- Holds 54 sample vials upright under an autosampler needle. It is also a bench rack.
- Datum: underside, on a flat nest floor. Nest opening 128.3 to 128.6 x 86.1 to 86.4 mm.
- Outline 127.76 x 85.48 mm within 0.25, corners R1.6 to R4.8, sides unbroken.
- Vials 11.6 mm diameter, 32 mm tall, heel rounded 1 mm. Undersides at most 2 mm above datum; 8 mm of each vial left free.
- Even rectangular grid; the sampler is taught its end positions.
- Numbered from back left in rows along the long side; marks must survive solvent wiping.
- Needle thrust 20 N down on any vial. Gripper 26 N on the long sides, 6 to 16 mm above datum.
- Methanol, acetonitrile, ethanol, bleach, water; 4 to 40 °C. Spills must run out.
- 200 a year, works cost under 15 dollars.

Six vials across 85.48 mm set the sizes. Bores of 12.2 mm leave 0.6 mm of play, and a 13.7 mm pitch keeps 1.5 mm webs. The other pitch is 14 mm.

PP bears the solvents and the bleach. A mould costs too much for 200 a year, so I mill stress-relieved plate and face the base last, once it has settled.

The deck at 22 mm covers the gripper's band and leaves 11.5 mm of vial above it. Floors are 1.5 mm thick and rest on the nest, so the needle only compresses them. An R0.5 floor corner clears the vial's heel. A 4 mm drain, 3.9 mm behind each centre, opens under the vial's rounded heel. The nest floor or the bench closes it from below, so a spill runs out only when the tray is lifted, and falls first on that nest or bench: wipe it up there, and let the tray finish draining over a basin. A 0.5 mm countersink leads the vial in.

Raised ticks, 1 mm high, mark the positions: long at 1 and the tens, medium at the fives. The grid sits forward and right, so the first tick stays inside the R4.7 corner.

CAD program (FreeCAD, mm):

```python
"""Tray."""

import math

import FreeCAD as App
import Part
from FreeCAD import Vector

LENGTH = 127.76
WIDTH = 85.48
HEIGHT = 22
CORNER_R = 4.7
COLUMNS, ROWS = 9, 6
PITCH_X, PITCH_Y = 14, 13.7
WELL_D = 12.2
WALL = 1.5
LEAD_IN, LEAD_ANGLE = 0.5, 60  # a side, included; the countersink deburrs the square mouth and guides the vial
FLOOR = 1.5  # flat, it sets the vial's height under the needle
FLOOR_R = 0.5  # rinses clean and clears the vial's heel
DRAIN_D, DRAIN_Y = 4, 3.9  # at the back of each floor, so that a seated vial leaves it open
MOUTH_D = WELL_D + 2 * LEAD_IN
SPAN_X, SPAN_Y = (COLUMNS - 1) * PITCH_X, (ROWS - 1) * PITCH_Y
FIRST_X = (LENGTH - WELL_D) / 2 - WALL - SPAN_X
FIRST_Y = (WELL_D - WIDTH) / 2 + WALL + SPAN_Y
WELLS = [(FIRST_X + column * PITCH_X, FIRST_Y - row * PITCH_Y) for row in range(ROWS) for column in range(COLUMNS)]
TICK_X, TICK_Y = -6.6, 5.4  # from the centre of the well
TICK_W, TICK_H = 1.2, 1
TICK_SHORT, TICK_MEDIUM, TICK_LONG = 1.4, 2.5, 3.6
TICKS = [(x + TICK_X, y + TICK_Y, TICK_LONG if n == 1 or n % 10 == 0 else TICK_MEDIUM if n % 5 == 0 else TICK_SHORT)
         for n, (x, y) in enumerate(WELLS, 1)]


def make_well():
    """A well on the Z axis, turned from its half profile."""
    r = WELL_D / 2
    lead_z = HEIGHT - LEAD_IN / math.tan(math.radians(LEAD_ANGLE / 2))
    heel = Vector(r - FLOOR_R, 0, FLOOR)
    wall = Vector(r, 0, FLOOR + FLOOR_R)
    mid = Vector(r - FLOOR_R + FLOOR_R * math.sqrt(0.5), 0, FLOOR + FLOOR_R - FLOOR_R * math.sqrt(0.5))
    lead = Vector(r, 0, lead_z)
    mouth = Vector(MOUTH_D / 2, 0, HEIGHT)
    top = Vector(0, 0, HEIGHT)
    bottom = Vector(0, 0, FLOOR)
    profile = Part.Wire([
        Part.makeLine(bottom, heel),
        Part.Arc(heel, mid, wall).toShape(),
        Part.makeLine(wall, lead),
        Part.makeLine(lead, mouth),
        Part.makeLine(mouth, top),
        Part.makeLine(top, bottom),
    ])
    return Part.Face(profile).revolve(Vector(0, 0, 0), Vector(0, 0, 1), 360)


def make_tick(x, y, length):
    """A round-ended tick along Y, standing on the top face."""
    r = TICK_W / 2
    low, high = y - length / 2 + r, y + length / 2 - r
    a, b = Vector(x + r, low, HEIGHT), Vector(x + r, high, HEIGHT)
    c, d = Vector(x - r, high, HEIGHT), Vector(x - r, low, HEIGHT)
    outline = Part.Wire([
        Part.makeLine(a, b),
        Part.Arc(b, Vector(x, high + r, HEIGHT), c).toShape(),
        Part.makeLine(c, d),
        Part.Arc(d, Vector(x, low - r, HEIGHT), a).toShape(),
    ])
    return Part.Face(outline).extrude(Vector(0, 0, TICK_H))


# Block, solid between the wells and flat below
tray = Part.makeBox(LENGTH, WIDTH, HEIGHT, Vector(-LENGTH / 2, -WIDTH / 2, 0))
tray = tray.makeFillet(CORNER_R, [e for e in tray.Edges if e.BoundBox.ZLength > HEIGHT / 2])

# Wells with their lead-ins and floor radii
well = make_well()
tray = tray.cut([well.translated(Vector(x, y, 0)) for x, y in WELLS])

# Drains
tray = tray.cut([Part.makeCylinder(DRAIN_D / 2, FLOOR + FLOOR_R, Vector(x, y + DRAIN_Y, 0)) for x, y in WELLS])

# Ticks
tray = tray.fuse([make_tick(x, y, length) for x, y, length in TICKS]).removeSplitter()

result = tray
Part.show(result)
```
